On the deck of a show robot, four low mirror-bright walls stand as a fence round the turning joint of the body. This is the longer wall.

- The fence measures 300 × 284 mm outside, and this wall forms a 300 mm side. The end walls are 1 mm thick, and their feet fill each corner up to its 45° line.
- Two M4 screws hold it down, 100 mm apart and 10 mm inside the outer face.
- The body turns overhead, its underside 72 mm above the deck. Cover at least 60 mm of that height and stay 5 mm clear.
- Hands touch the top edge when the fence is cleaned, and it must not cut them.
- Humid air, frequent wiping.
- No load beyond handling.
- Ten a year, two per robot.

Polished 304 stainless gives the mirror without plating that could peel in damp air. The wall is one 1 mm sheet, laser-cut and folded, with no welds to spoil the polish.

The foot is a 15 mm flange turned inward, so the screws are hidden behind the wall. Its ends are mitred at 45° to share the corners with the neighbours.

A bare 1 mm edge would cut, so the top is folded back inward with a 1 mm inside radius and a 5 mm return. This also stiffens a wall held only at its foot. The fold stops 3 mm short at each end to clear the folds of the end walls.

The finished height is 66 mm, which leaves 6 mm under the turning body. The wall is 2.2 mm short of the fence's corner at each end, so its edge stands 1.2 mm off the end wall's inner face. The remaining cut edges are broken by 0.3 mm before polishing.

CAD program (build123d, mm):

```python
"""Plinth side, upright on z = 0 with its length along y. x runs outward from the foot's inner edge, so the outer face lies at x = 17."""

from functools import cache
from build123d import *

UP = (Align.CENTER, Align.CENTER, Align.MIN)
CUT = Mode.SUBTRACT
CLEAR = {2.5: 2.9, 3: 3.4, 4: 4.5, 5: 5.5, 6: 6.6}
PLINTH_L = 300
PLINTH_H = 66
PLINTH_T = 1
PLINTH_FLANGE, PLINTH_CORNER, PLINTH_SCREW_IN, PLINTH_SCREW_PITCH = 15, 2.2, 10, 100
HEM_L, HEM_SHORT = 5, 3  # the top edge is folded inward, so that it cannot cut


def section(points):
    """A closed outline; a third number is a chamfer, or a radius if negative."""
    with BuildSketch(mode=Mode.PRIVATE) as sketch:
        with BuildLine():
            Polyline(*[p[:2] for p in points], close=True)
        make_face()
        for x, y, size in (p for p in points if len(p) == 3):
            corner = sketch.vertices().sort_by_distance((x, y, 0))[0]
            chamfer(corner, size) if size > 0 else fillet(corner, -size)
    return sketch.sketch


def prism(points, plane, amount, mode=Mode.ADD, both=False):
    extrude(plane * section(points), amount, dir=plane.z_dir, both=both, mode=mode)


def bent(angle, radius, t):
    """From the start of a bend to its end, on the sheet's underside."""
    return Pos(0, 0, radius + t) * Rot(0, -angle, 0) * Pos(0, 0, -radius - t)


def flats(path, t):
    """Where each flat of a strip begins. A path is flat lengths with (angle, inner radius) between them."""
    spots = [Pos()]
    for length, (angle, radius) in zip(path[::2], path[1::2]):
        spots.append(spots[-1] * Pos(length, 0, 0) * bent(angle, radius, t))
    return spots


def bend(start, angle, radius, t, y0, y1):
    edge = Face(Wire.make_polygon([(0, y0, 0), (0, y1, 0), (0, y1, t), (0, y0, t)]))
    add(start * Solid.revolve(edge, angle, Axis((0, 0, radius + t), (0, -1, 0))))


def strip(path, t, width):
    for k, spot in enumerate(flats(path, t)):
        with Locations(spot):
            Box(path[2 * k], width, t, align=(Align.MIN, Align.CENTER, Align.MIN))
        if 2 * k + 1 < len(path):
            bend(spot * Pos(path[2 * k], 0, 0), *path[2 * k + 1], t, -width / 2, width / 2)


def pierce(spot, points, d, t):
    with Locations(*[spot * Pos(x, y, 0) for x, y in points]):
        Cylinder(d / 2, t, align=UP, mode=CUT)


PLINTH_PATH = [PLINTH_FLANGE, (90, PLINTH_T), PLINTH_H - 4 * PLINTH_T]
HEM_SPOT = flats(PLINTH_PATH, PLINTH_T)[1] * Pos(PLINTH_PATH[2], 0, 0)
PLINTH_HOLES = [(PLINTH_FLANGE + 2 * PLINTH_T - PLINTH_SCREW_IN, y * PLINTH_SCREW_PITCH / 2) for y in (-1, 1)]


def plinth_wall(length):
    half = length / 2 - PLINTH_CORNER
    with BuildPart() as wall:
        strip(PLINTH_PATH, PLINTH_T, 2 * half)
        bend(HEM_SPOT, 180, PLINTH_T, PLINTH_T, HEM_SHORT - half, half - HEM_SHORT)
        with Locations(HEM_SPOT * bent(180, PLINTH_T, PLINTH_T)):
            Box(HEM_L, 2 * (half - HEM_SHORT), PLINTH_T, align=(Align.MIN, Align.CENTER, Align.MIN))
        for y in (-1, 1):  # mitred flange
            prism([(0, y * (half - PLINTH_FLANGE)), (PLINTH_FLANGE, y * half), (0, y * half)], Plane.XY, PLINTH_T, CUT)
        pierce(Pos(), PLINTH_HOLES, CLEAR[4], PLINTH_T)
    return wall.part


@cache
def make_plinth_side():
    return plinth_wall(PLINTH_L)


result = make_plinth_side()
```
